This part is the yaw axis of a motion platform: it stands on a sliding plate, and the frame above turns about it by ±13°. One per platform, 100 a year.

Take the plate's top as z = 0. The plate is 10 thick, with a Ø16 hole on the axis and four countersunk M6 clearance holes from below on a Ø38 circle. Screw heads leave a free circle of Ø90 around the axis.

Two bearing inner rings of Ø25 bore sit on the part, at z 14.2 to 48.3 and 61.7 to 95.8. Set screws in the rings grip it. The frame is lowered over it from above. The rings' balls run at z = 34 and 76. Castors carry the weight, so the load is horizontal: 1,030 N in normal use, 6,450 N at the drive's limit. The plate's guides take it at z = -36 and give way to tilt. Indoors, dry.

Bending decides the shape. It is greatest at the lower bearing, 70 above the guides: 6,450 x 70 = 452 N m. On Ø24.97 that is 295 MPa. Free-cutting steel yields at about 300 MPa, so in it the post would have only 2% in hand and be too weak. The rings fix the diameter, so the strength has to come from the steel: 42CrMo4, quenched and tempered, with at least 650 MPa yield, 2.2 times the stress. It is bought as bar in that state, so no heat treatment follows to warp the post. It is turned in two chuckings and blackened.

- The post is 0.03 under the rings' bore, so they slide on. It ends at z = 98, just past the upper ring, with a 1 mm chamfer to lead them.
- The flange is Ø52 x 10, tapped through with four M6 on the Ø38 circle.
- An R3 fillet at the root ends at z = 13, below the lower ring at 14.2, and stays clear of the tapped holes.
- A spigot 6 long, 0.03 under Ø16, centres the post in its plate, so the screws don't have to.

CAD program (CadQuery, mm):

```python
"""Pivot post, of 42CrMo4, quenched and tempered, with at least 650 MPa yield."""

import cadquery as cq

LEAD_IN = 0.5
POST_D, POST_BASE_D, POST_BASE_H, POST_H, POST_SPIGOT_D, POST_SPIGOT_H, POST_PCD = 25, 52, 10, 98, 16, 6, 38
POST_PLAY, POST_FILLET = 0.03, 3

spigot, base, top = (POST_SPIGOT_D - POST_PLAY) / 2, POST_BASE_D / 2, (POST_D - POST_PLAY) / 2
post = (
    cq.Workplane("XZ")
    .moveTo(0, -POST_SPIGOT_H)
    .lineTo(spigot - LEAD_IN, -POST_SPIGOT_H)
    .lineTo(spigot, LEAD_IN - POST_SPIGOT_H)
    .lineTo(spigot, 0)
    .lineTo(base, 0)
    .lineTo(base, POST_BASE_H - 1)
    .lineTo(base - 1, POST_BASE_H)
    .lineTo(top + POST_FILLET, POST_BASE_H)
    .tangentArcPoint((top, POST_BASE_H + POST_FILLET), relative=False)
    .lineTo(top, POST_H - 1)
    .lineTo(top - 1, POST_H)
    .lineTo(0, POST_H)
    .close()
    .revolve(360, (0, 0, 0), (0, 1, 0))
)
holes = cq.Workplane("XY").polarArray(POST_PCD / 2, 0, 360, 4).circle(6 / 2).extrude(POST_BASE_H)
post = post.cut(holes)

result = post
```
